A clamp's piston drives each arm through a short connecting piece between a sliding fork head and the arm's crank.

Requirements:
- It joins two parallel hardened pins of 11.99 mm, 33.5 mm apart. It turns on both, by about 82° on the fork head's pin.
- At either end it lies in a slot 9.25 mm wide.
- In the fork head, a wall parallel to the piston's travel stands 10.5 mm from the pin's axis.
- Load: 6.4 kN in compression, at the end of each closing stroke.
- Nobody greases it after assembly, so it must carry its own supply.
- Quantity: 800 a year.

With 6.4 kN on slowly turning pins and no later greasing, the eyes decide the design. The link is 9 mm thick, which leaves 0.125 mm on each side in the slots. The pressure in the eyes is 6,430 / (12 x 8.7) = 62 MPa. The eyes are ground to 12.02 mm, a clearance of 0.03 mm.

The outline is a plain slot shape 20 mm wide. Its 10 mm end radius clears the fork head's wall by 0.5 mm and leaves 4 mm of metal round each eye. A 3 mm cross hole runs through each eye at right angles to the load and holds grease where the pin does not press.

It is milled from 16MnCr5 flat bar, case hardened to 60 HRC and ground on bores and faces. Manganese phosphate guards against galling, steel on steel.

CAD program (CadQuery, mm):

```python
"""Link. A cross hole through the unloaded sides of each eye holds grease."""

import cadquery as cq

DOWEL_LEAD = 0.3  # lead-in of reamed holes
SHAFT_Y = 52.5
FORK_PIN_Y = 19
LINK_L = SHAFT_Y - FORK_PIN_Y
LINK_W, LINK_T, GREASE_D = 20, 9, 3
EYE_D = 12.02

eyes = [(0, 0), (LINK_L, 0)]

link = (
    cq.Workplane("XY", origin=(LINK_L / 2, 0, -LINK_T / 2))
    .slot2D(LINK_L + LINK_W, LINK_W)
    .extrude(LINK_T)
    .faces(">Z")
    .workplane(origin=(0, 0, 0))
    .pushPoints(eyes)
    .cskHole(EYE_D, EYE_D + 2 * DOWEL_LEAD, 90)
)

grease_holes = (
    cq.Workplane("XZ")
    .pushPoints(eyes)
    .circle(GREASE_D / 2)
    .extrude(LINK_W, both=True)
)

result = link.cut(grease_holes)
```
